This is the moving plate of a small vertical slide; it carries a laser head of about 2 kg that must come off in a crash and go back to the same place.

From mid-stroke, with 22 of travel each way:
- Two guide blocks, 56 apart, each with four M3 on a 20 square. They hold your back face 0.5 off the slide's body.
- Nut bracket: two M4 on the centre line, 6 and 18 up.
- The slide's open tub, 85 wide, from 61 below to 95 above, must stay covered at any height.
- The head's steel plate, 86 x 100, has three vees on an 80 circle for 6 mm balls, and rests 0.4 off your front face. Four magnets, 20 x 6, draw it on but must never touch it. A 5 mm square switch senses it.
- A sensor box, 40 x 64, centred 132 up and 36 to one side. Two M3 hold it, at its lower inner and upper outer corners, 28 across and 57 up from one to the other; two more hold its board, 21 and 35 apart in the same way. The motor, 54 square, starts 185 up and overlaps your plane.
- A stay for the laser's fibre, on your front face from 98 up, its foot 30 wide: two M4, 16 apart and 108.5 up.
- A wire that catches the head when it comes off: one M4 in your edge, 95 up, on the side away from the sensor box.

Spatter, dust. 60 a year.

Seat, cover and bracket can all be one flat plate, so I mill it from 6061 plate, 10 thick, in two set-ups, and anodise it black.

The tub is 156 long and the plate travels 44, so a length of 204 covers it with 2 to spare at each end. The width is 92.

Balls do the locating and magnets only the pulling. The balls sit in pockets 3.6 deep and stand out 2.4. The magnets go into pockets 6.2 deep, glued 0.1 below the face; with the 0.4 gap they stay 0.5 off the head's plate, so they can't tilt it off the balls. They stand at the corners of 28 by 64, clear of the screws and balls. Their pulls add up at the seat's middle, so spreading them wins nothing against a knock at the nozzle: what counts is the whole pull and its distance from the balls that the head tips over, 20 to the lower two and 40 to the top one. A slot leads the switch's cable out to the side.

The sensor box gets a tab at the top. Its inner corner is cut away so that it passes beside and below the motor at full lift.

The model, in CadQuery:

```python
"""Carriage. The plate on the guide blocks: it covers the slide's tub at any height, and has the head's breakaway seat and a tab for the sensor box.

X points forward: the back face lies at X = 65, the front face at X = 75. Z runs up from the middle of the guide blocks, and Y = 0 is the centre line."""

import math
import cadquery as cq

PITCH = {3: 0.5, 4: 0.7, 5: 0.8, 6: 1, 8: 1.25, 10: 1.5, 12: 1.75, 16: 2}  # ISO 261
CLEARANCE = {3: 3.4, 4: 4.5, 5: 5.5, 6: 6.6, 8: 9, 10: 11, 12: 13.5, 16: 18}  # ISO 273
COUNTERBORE = {3: 6.5, 4: 8, 5: 10, 6: 11, 8: 15, 10: 18, 12: 20, 16: 26}  # DIN 974
STROKE = 40
SLIDE_OVERTRAVEL = 2
SLIDE_MOTOR_SIDE = 54
SLIDE_W = 92
SLIDE_LIP = 52
SLIDE_Z = (-98, 130)
TUB_Z = (-61, 95)
SLIDE_REACH = STROKE / 2 + SLIDE_OVERTRAVEL
RAIL_Y, MOUNT_H = 28, 55
GUIDE_H = 13
GUIDE_SCREWS = [(rail + i * 10, j * 10) for rail in (-RAIL_Y, RAIL_Y) for i in (-1, 1) for j in (-1, 1)]
CARRIAGE_X, CARRIAGE_T, CARRIAGE_Z = SLIDE_LIP + GUIDE_H, 10, (TUB_Z[0] - SLIDE_REACH - 2, TUB_Z[1] + SLIDE_REACH + 2)
SEAT_X = CARRIAGE_X + CARRIAGE_T
SCREW_GRIP = 5  # from under the heads of the guide and bracket screws to the back face
BRACKET_SCREWS = [(0, z) for z in (6, 18)]
MAGNET_D, MAGNET_T = 20, 6  # the breakaway seat
SUNK_IN, GLUE_FILM = 0.1, 0.1
BALL_D = 6
VEE_DEEP = 3.2
SEAT_GAP = 0.4
BALL_CENTRE = SEAT_GAP + VEE_DEEP - BALL_D / math.sqrt(2)
SWITCH, SWITCH_AT = (25, 5), (-2.5, -2.5)  # it senses the head's plate at the middle of the seat
STAY_Z = (98, 270)
STAY_SCREWS = [(y, (STAY_Z[0] + CARRIAGE_Z[1]) / 2) for y in (-8, 8)]
SENSOR_BOX = (40, 64, 18)
SENSOR_AT = (36, 132)
BOARD_SCREWS = [(-10.5, -17.5), (10.5, 17.5)]
SENSOR_BOX_SCREWS = [(-14, -28.5), (14, 28.5)]
LANYARD_SIZE, LANYARD_LENGTH, LANYARD_GRIP = 4, 10, 1
LANYARD_PLACE = (CARRIAGE_X + CARRIAGE_T / 2, -SLIDE_W / 2, 95)


def thread_hole(size, depth, place):
    """A tool for a tapped hole towards +Y, with the core drill's run-out and point."""
    pitch = PITCH[size]
    core, drilled = round(size - pitch + 0.01, 1), depth + 2 * pitch + 0.5
    return (
        cq.Workplane("XY", origin=place)
        .polyline([(0, 0), (size / 2, 0), (size / 2, depth), (core / 2, depth), (core / 2, drilled), (0, drilled + 0.3 * core)])
        .close()
        .revolve(360, (0, 0, 0), (0, 1, 0))
    )


w, (low, high), (y, z) = SLIDE_W / 2, CARRIAGE_Z, SENSOR_AT
near, far, foot, top = y - SENSOR_BOX[0] / 2, y + SENSOR_BOX[0] / 2, z - SENSOR_BOX[1] / 2 - 3, z + SENSOR_BOX[1] / 2
beside, under = SLIDE_MOTOR_SIDE / 2 + 2, SLIDE_Z[1] + MOUNT_H - SLIDE_REACH - 3.5  # at full lift the tab's corner stays 3.5 below the motor, so that the slide's end buffer can give

# corners (y, z) and their radii
outline = [
    (-w, low, 3),
    (w, low, 3),
    (w, foot + w - far, 10),
    (far, foot, 6),
    (far, top, 3),
    (beside + 10, top, 3),
    (beside, under, 8),
    (near, under, 3),
    (near, high, 8),
    (-w, high, 3),
]
carriage = (
    cq.Workplane("YZ", origin=(CARRIAGE_X, 0, 0))
    .polyline([corner[:2] for corner in outline])
    .close()
    .extrude(CARRIAGE_T)
)
for corner_y, corner_z, radius in outline:
    middle = (CARRIAGE_X + CARRIAGE_T / 2, corner_y, corner_z)
    carriage = carriage.edges(cq.selectors.NearestToPointSelector(middle)).fillet(radius)

carriage = (
    carriage.faces(">X")
    .workplane(origin=(0, 0, 0))
    .pushPoints(GUIDE_SCREWS)
    .cboreHole(CLEARANCE[3], COUNTERBORE[3], CARRIAGE_T - SCREW_GRIP)
    .pushPoints(BRACKET_SCREWS)
    .cboreHole(CLEARANCE[4], COUNTERBORE[4], CARRIAGE_T - SCREW_GRIP)
    .rarray(28, 64, 2, 2)
    .hole(MAGNET_D + 2 * GLUE_FILM, SUNK_IN + MAGNET_T + GLUE_FILM)
    .polarArray(40, 90, 360, 3)
    .hole(BALL_D + 0.1, BALL_D / 2 - BALL_CENTRE)
    .pushPoints(STAY_SCREWS)
    .hole(4)
    .pushPoints([(y + i, z + j) for i, j in BOARD_SCREWS + SENSOR_BOX_SCREWS])
    .hole(3)
)

# for the seat switch and its lead
switch_deep = SWITCH[1] + SUNK_IN
switch_slot = (
    cq.Workplane("YZ", origin=(SEAT_X - switch_deep, *SWITCH_AT))
    .center((w + 10 - SWITCH[1]) / 2, 0)
    .rect(w + 10 + SWITCH[1], SWITCH[1] + 0.2)
    .extrude(switch_deep)
    .edges("|X")
    .fillet(2.5)
)
carriage = carriage.cut(switch_slot)

lanyard_depth = math.ceil(LANYARD_LENGTH - LANYARD_GRIP + 1.6 * PITCH[LANYARD_SIZE])
carriage = carriage.cut(thread_hole(LANYARD_SIZE, lanyard_depth, LANYARD_PLACE))

result = carriage
```
